This link turns a crank's rotation into the step of a robot's leg. Three pivots lie on one straight line: a 4.8 mm crank pin, a 4.4 mm post on a rocker 20 mm from it, and the leg's knee at 34.5 mm.

Let z = 0 be 0.1 mm above the shoulders of pin and post; their cap and screw head close the space at z = 3.8. The leg lies above the far end, from z = 2.6 to 6.2, with a 4.6 mm bore, and has to turn freely there under a screw head. When a child leans on one end of the robot, the knee pushes across the link with about 55 N and the rocker pulls with about 120 N. The pivots get a little grease at most. Each robot has eight, so 80,000 a year are needed.

Loaded at its end and held 14.5 mm away, this link bends like a lever: 55 N x 14.5 mm is about 800 N mm at the middle pivot. The bar is 5.6 mm wide and 2.5 mm thick, and sees about 52 MPa just beside that pivot. The leg also pushes along the link, 3.15 mm in front of the bar's middle, which brings the sum to some 80 MPa. Glass-filled nylon carries this and bends little.

Both eyes have hubs 1.2 mm high, which make the bearings 3.7 mm long in a 3.9 mm space. Their bores are 0.2 mm larger than the pins.

The knee's post is moulded on, 4.4 mm thick, so no loose pin has to be fitted 80,000 times. It ends at z = 6.3, 0.1 mm above the leg; the screw tightens on the post and the leg stays free. Shallow flutes run along the front. All holes lie in the mould's opening direction.

CAD program (FreeCAD, mm):

```python
"""Rod."""

import FreeCAD as App
import Part
from FreeCAD import Vector

PLAY = 0.2
PILOT_2_FILLED = 1.7  # in glass-filled nylon
ELBOW_L = 20
ROD_L = 34.5
POST_D = 4.4
EYE_OUT = 7.4
LINK_T = 2.5
LINK_W = 5.6
FLOAT, HUB = 0.1, 1.2  # at each face of an eye; how far its hub stands out
LOWER_Z = 6.8  # the layer of the rocker at the middle pivot; the layers count from a plane 9.4 below the link's back, which is z = 0 in the solid
ROD_Z = LOWER_Z + LINK_T + FLOAT  # the layer of rods and upper rockers
LEG_Z = ROD_Z + LINK_T + FLOAT
CAP_POST_D = 4.8
LEG_PANEL = 3.6
LEG_END = LEG_Z + LEG_PANEL + FLOAT  # where the posts of hip and knee end


def post(low, high, d=POST_D):
    """A pivot post with draft and a lead-in; a screw or a screwed cap bottoms on its end and leaves the link free."""
    tip = d / 2 - (high - low) * 0.01
    shaft = Part.makeCone(d / 2, tip, high - 0.3 - low, Vector(0, 0, low))
    lead_in = Part.makeCone(tip, tip - 0.3, 0.3, Vector(0, 0, high - 0.3))
    return shaft.fuse(lead_in)


def flute(x, length, width, depth):
    """A slot with round ends along x, sunk into the face of the bar."""
    r = width / 2
    a, b = x - length / 2 + r, x + length / 2 - r
    z = LINK_T - depth
    wire = Part.Wire([
        Part.LineSegment(Vector(a, -r, z), Vector(b, -r, z)).toShape(),
        Part.Arc(Vector(b, -r, z), Vector(b + r, 0, z), Vector(b, r, z)).toShape(),
        Part.LineSegment(Vector(b, r, z), Vector(a, r, z)).toShape(),
        Part.Arc(Vector(a, r, z), Vector(a - r, 0, z), Vector(a, -r, z)).toShape(),
    ])
    return Part.Face(wire).extrude(Vector(0, 0, depth))


def link(length, eyes, post_end, pilot):
    """A bar with eyes (place: size of the post in it), and at its far end a post that carries the next link."""
    stations = [*eyes, length]
    bar = Part.makeBox(length, LINK_W, LINK_T, Vector(0, -LINK_W / 2, 0))
    discs = []
    for x in stations:
        disc = Part.makeCylinder((EYE_OUT - POST_D + eyes.get(x, POST_D)) / 2, LINK_T, Vector(x, 0, 0))
        if x == length:
            disc.rotate(Vector(x, 0, 0), Vector(0, 0, 1), 180)  # keeps the seam inside the bar
        discs.append(disc)
    bar = bar.multiFuse(discs).removeSplitter()
    corners = [
        e for e in bar.Edges
        if abs(e.CenterOfMass.z - LINK_T / 2) < 0.01 and abs(e.CenterOfMass.y) > 1
    ]
    bar = bar.makeFillet(2, corners)

    hubs = [
        Part.makeCylinder((EYE_OUT - POST_D + d) / 2 - 0.2, HUB, Vector(x, 0, LINK_T))
        for x, d in eyes.items()
    ]
    pivot = post(LINK_T, post_end).translated(Vector(length, 0, 0))
    bar = bar.multiFuse(hubs + [pivot]).removeSplitter()

    for a, b in zip(stations, stations[1:]):
        bar = bar.cut(flute((a + b) / 2, b - a - EYE_OUT - 1.6, 2.2, 0.5))
    for x, d in eyes.items():
        bar = bar.cut(Part.makeCylinder((d + PLAY) / 2, LINK_T + HUB + 2, Vector(x, 0, -1)))
    bar = bar.cut(Part.makeCylinder(pilot / 2, post_end + 2, Vector(length, 0, -1)))
    return bar.removeSplitter()


def make_rod():
    return link(ROD_L, {0: CAP_POST_D, ELBOW_L: POST_D}, LEG_END - ROD_Z, pilot=PILOT_2_FILLED)


result = make_rod()
Part.show(result)
```
